We need the hub of a driven robot wheel, for a bought solid tyre 92 mm across and 22 mm wide. The tyre is made for a 78 mm rim and is 76 mm inside when free.

Take the hub's back face as the datum, where an 11 mm spacer bears. The axle is 8 mm in diameter up to 12.5 mm from there, then M6, and ends at 24 mm; a 12 mm washer and a lock nut about 7 mm high go on it and should not stick out of the wheel. A loose steel pin, 3 × 20 mm, crosses the axle 2 mm from the datum, brings the torque, and must not be able to fall out. The motor peaks at 1.5 N m and the wheel carries 100 N on indoor floors. Ten robots a year need 20 hubs.

Acetal is light, needs no coating and turns cleanly, so the hub comes from bar on the lathe, with one milled slot.

The rim is 78 mm, which stretches the tyre by 2 mm. Lips 2 mm high and 2 mm thick on both sides keep it from walking off, and make the hub 26 mm wide. The bore is 8.03 mm and 13 mm long. Beyond it a dish opens from 38 to 48 mm, deep enough for washer, nut and axle end, and wide enough for a socket.

A slot in the back face, 3.1 mm wide, 4 mm deep and 22.5 mm long, takes the pin and closes round its ends, so the pin can't slide out. About 6 mm of pin bears on each side at a mean radius of 7 mm. At 1.5 N m that is 107 N a side, or 18 N per millimetre of pin. The round pin first touches the slot's flat wall on a strip only about 0.2 mm wide, at about 85 MPa, which is too much for acetal, so it beds in. A groove 0.9 mm wide and 0.07 mm deep brings the pressure down to 20 MPa, which acetal stands: the slot holds, but gains a little play.

The model, in OpenSCAD:

```openscad
// Wheel hub.

$fn = 180;

HUB_D = 82;
HUB_W = 26;
HUB_SEAT_D = 78;
HUB_LIP = 2;
HUB_BORE = 8.03;
HUB_EDGES = [0.5, 1];
DISH_D = 48;
DISH_FLOOR_D = 38;
DISH_DEPTH = 13;
PIN_SLOT = [22.5, 3.1, 4];
eps = 0.01;

rim = HUB_D / 2;
seat = HUB_SEAT_D / 2;
bore = HUB_BORE / 2;
floor = HUB_W - DISH_DEPTH;
back = HUB_EDGES[0];
front = HUB_EDGES[1];

// A round solid from its half section, in (radius, z).
module turned(points) {
    rotate_extrude()
        polygon(points);
}

module slot(length, width) {
    hull()
        for (side = [-1, 1])
            translate([side * (length - width) / 2, 0])
                circle(d = width);
}

difference() {
    turned([
        [bore, 0],
        [rim - back, 0],
        [rim, back],
        [rim, HUB_LIP],
        [seat, HUB_LIP],
        [seat, HUB_W - HUB_LIP],
        [rim, HUB_W - HUB_LIP],
        [rim, HUB_W - front],
        [rim - front, HUB_W],
        [DISH_D / 2, HUB_W],
        [DISH_FLOOR_D / 2, floor],
        [bore, floor]
    ]);

    translate([0, 0, -eps])
        linear_extrude(PIN_SLOT[2] + eps)
            slot(PIN_SLOT[0], PIN_SLOT[1]);
}
```
